A three-phase filter inductor has three upright limbs, and needs a magnetic return path across their tops and another across their feet. Design one piece for both; at 100 inductors a year that makes 200.

Each limb is 140 mm deep and 110 mm wide, and they stand at a pitch of 230 mm. An 8 mm insulating sheet parts them from the yoke at each end, so every limb has 16 mm of gap. Its coil has eight turns at 903 A, 60 Hz, with switching ripple from a converter. The gaps pull on the yoke with up to 3.9 kN per limb, in pulses.

Steel angles press on the yoke's front and back. Their M12 cross bolts are 600 mm apart, centred on the middle limb. They pass at the upper yoke's mid-height, and 10 mm below the lower one's. Cooling air is at up to 40 °C.

Flux from an outer limb passes whole into the yoke, so I give both the same section, 140 x 110 mm. At the current's peak the limb has 4π x 10⁻⁷ x 8 x 903 x 1.41 / 0.016 = 0.8 T. That is well below saturation, with room for ripple and overload.

The length is 570 mm, from the outer face of one outer limb to that of the other. More would carry no flux.

Solid steel would heat up from eddy currents, so the yoke is a stack of almost 400 sheets, each 0.35 mm thick. They lie upright along the yoke, so flux turns from limb to yoke within each sheet. Every sheet is a plain 570 x 110 mm rectangle, sheared from strip without a press tool, and the stack is varnished.

There are no holes. The clamps' bolts pass 9 mm beyond the ends, so they neither narrow the flux path nor short the sheets together.

The part in build123d (millimetres):

```python
"""Filter core yoke."""

from build123d import *

LIMB = 110
LIMB_PITCH = 230
YOKE_L = 2 * LIMB_PITCH + LIMB
FILTER_STACK = 140


def pads(points, w, h, r, z0, z1, plane=Plane.XY, mode=Mode.ADD):
    with BuildSketch(plane.offset(z0)) as outline:
        with Locations(*points):
            RectangleRounded(w, h, r) if r else Rectangle(w, h)
    extrude(outline.sketch, z1 - z0, mode=mode)


def slab(w, h, z0, z1, r=0):
    pads([(0, 0)], w, h, r, z0, z1)


stack = FILTER_STACK
width = YOKE_L
height = LIMB

with BuildPart() as packet:
    slab(stack, width, 0, height)

result = packet.part
```
